- Lies between a radio and the aluminium carrier plate that it hangs from under a drone, and keeps the radio's heat out of the carrier.
- Datum: centre of the bolt pattern, on the carrier's lower face, mm.
- Four M4 bolts at (±49, ±25) pass through and clamp it.
- The carrier has an opening from x −40 to 40 and y −26 to 25.
- At (±54, ±42) the carrier's rubber mounts, ø12, stand out below it, and their screw heads reach 6.2 down.
- The radio's top is a raised land, 142 x 70. The shoulders beside it, under those screw heads, lie 4 lower.
- The radio gives off up to 40 W. Payloads here weigh up to 5 kg.
- Outdoors, to 45 °C. 80 a year.

The pad must insulate and still hold bolt clamping, which rules out foam. I use acetal sheet, laser-cut.

The thickness is 4 mm. The radio's shoulders then lie 8 mm below the carrier, 1.8 mm clear of the mounts' screw heads. A 2 mm pad would let them touch.

I repeat the carrier's opening in the pad, since material there would touch only the radio. About 5,100 mm² remains. At 0.3 W/m K it passes at most 0.3 x 0.0051 / 0.004 = 0.4 W per kelvin.

The main part is 116 mm wide and ends at y ±33, 3 mm short of the rubber mounts. A narrower tongue runs forward between the front pair to y −56. The bolt holes are 4.5 mm.

CAD program (CadQuery, mm):

```python
"""Radio pad. Keeps the radio's heat from the carrier.

Here z = 0 is the pad's lower face, on the radio; the brief's datum, the carrier's lower face, is at z = 4."""

import cadquery as cq

QUADRANTS = [(1, 1), (-1, 1), (-1, -1), (1, -1)]
RADIO_PAD = 4
RADIO_BOLTS = [(sx * 49, sy * 25) for sx, sy in QUADRANTS]
CARRIER_WINDOW = (-40, 40, -26, 25)
CLEARANCE = {2.5: 2.9, 3: 3.4, 4: 4.5, 5: 5.5}


def both_sides(half):
    """A closed outline from its right half, front to back."""
    return [*half, *[(-x, *rest) for x, *rest in reversed(half)]]


def rounded(corners, height):
    """A plate on a polygon of (x, y, corner radius)."""
    plate = cq.Workplane("XY").polyline([corner[:2] for corner in corners]).close().extrude(height)
    for x, y, radius in corners:
        plate = plate.edges(cq.selectors.NearestToPointSelector((x, y, height / 2))).fillet(radius)
    return plate


x0, x1, y0, y1 = CARRIER_WINDOW
window = (
    cq.Workplane("XY")
    .center((x0 + x1) / 2, (y0 + y1) / 2)
    .rect(x1 - x0, y1 - y0)
    .extrude(RADIO_PAD)
    .edges("|Z")
    .fillet(5)
)

pad = (
    rounded(both_sides([(26, -56, 4), (44, -33, 6), (58, -33, 4), (58, 33, 4)]), RADIO_PAD)
    .cut(window)
    .faces(">Z")
    .workplane(origin=(0, 0, RADIO_PAD))
    .pushPoints(RADIO_BOLTS)
    .hole(CLEARANCE[4])
)

result = pad
```
